A battery sits at the front of a small aeroplane's pod and needs a streamlined cover that comes off forwards by hand. Datum: the cover's open rear end, on the centreline; heights from the belly.

- Pod behind it: 90 mm wide, 119.5 mm high, corners R10 below and R3 above.
- Spigot: the pod's front frame reaches 3 mm into the cover, its outline 1.3 mm inside the pod's.
- A fixed 6 mm launch rod sticks out on both sides, 17 mm ahead and 32.5 mm up. From it an 8.7 mm wide tongue runs back to the pod, flush with the surface.
- Hold: two 6 mm magnets in the frame's front face, 38 mm either side of the centreline and 61.5 mm up. Each pulls on a like magnet in a plywood pad, which is glued inside the cover after printing.
- Contents: a tray 52 mm wide reaching 126 mm ahead, and a battery 34 mm wide reaching 138.5 mm ahead, up to 75 mm high.
- A fan intake overhangs the top with 3.75 mm clearance.
- Battery and controller carry up to 55 A and need cooling air.
- Stands in full sun. Three a year.

A doubly curved shell at three a year does not pay for a mould, so I print it. ASA holds its shape in the sun.

The shell is a four-sided ogive, 179 mm long, which clears the battery's front corners. It stands on its open end to print; the walls lean less than 45° until about 5 mm from the tip, so they need no support. The wall is 1 mm, which keeps the shell near 55 g and leaves 0.3 mm round the spigot.

A 9 mm slot runs in from the rear edge on each side and ends round the launch rod. The cover therefore slides straight off forwards, and the tongues fill the slots when it is on. Nothing rises above the pod's top, so it passes under the fan's lip. A triangular opening in the upper face, 45 mm long and 30 mm wide before its corners are rounded, takes in the cooling air.

The part in build123d (millimetres):

```python
"""Nose. x runs aft: the tip is at x = 1 and the open rear end at x = 180. z runs up, with the belly at z = 0.5."""

import math
from build123d import *

POD_HALF, BELLY, POD_TOP, BILGE_R, NOSE_TOP_R = 45, 0.5, 120, 10, 3
NOSE_L, OGIVE_L, NOSE_WALL, NOSE_BLUNT = 180, 172, 1, 0.8
CROSS_ROD = (163, 33)
NOSE_SLOT = 9
NOSE_INLET = (35, 80, 15)  # cooling air for battery and controller: point, rear edge and half width


def rounded(corners, radius):
    with BuildSketch() as shape:
        Polygon(*corners, align=None)
        fillet(shape.vertices(), radius)
    return shape.sketch


def across(y):
    """The upright lengthwise plane at this distance to starboard: x aft, y up, z to port."""
    return Plane.XZ.offset(-y)


def nose_size(x):
    return (1 - (1 - min(x / OGIVE_L, 1)) ** 2) ** NOSE_BLUNT


def nose_section(x, wall=0):
    """The pod's section, shrunk along the ogive; the tip is rounder than the base."""
    size, growth = nose_size(x), (nose_size(x + 0.1) - nose_size(x - 0.1)) / 0.2
    half, high = (full * size - wall * math.hypot(1, full * growth) for full in (POD_HALF, (POD_TOP - BELLY) / 2))
    radii = [max(min(radius + 6 * (1 - size) - wall, 0.8 * half), 0.1) for radius in (BILGE_R, NOSE_TOP_R)]
    with BuildSketch() as section:
        with Locations((0, (POD_TOP + BELLY) / 2)):
            Rectangle(2 * half, 2 * high)
        fillet(section.vertices().sort_by(Axis.Y)[:2], radii[0])
        fillet(section.vertices().sort_by(Axis.Y)[-2:], radii[1])
    return section.sketch


stations = lambda first, last: [first + (last - first) * (k / 15) ** 1.6 for k in range(16)]
with BuildPart() as nose:
    loft([Plane.YZ.offset(x) * nose_section(x) for x in stations(1, NOSE_L)])
    loft([Plane.YZ.offset(x) * nose_section(x, NOSE_WALL) for x in stations(4, NOSE_L + 1)], mode=Mode.SUBTRACT)
    with BuildSketch(across(0)):
        SlotCenterPoint((NOSE_L, CROSS_ROD[1]), CROSS_ROD, NOSE_SLOT)
    extrude(amount=POD_HALF + 1, both=True, mode=Mode.SUBTRACT)
    point, rear, half = NOSE_INLET
    with BuildSketch(Plane.XY.offset(POD_TOP)):
        add(rounded([(point, 0), (rear, -half), (rear, half)], 2))
    extrude(amount=-POD_TOP / 2, mode=Mode.SUBTRACT)

result = nose.part
```
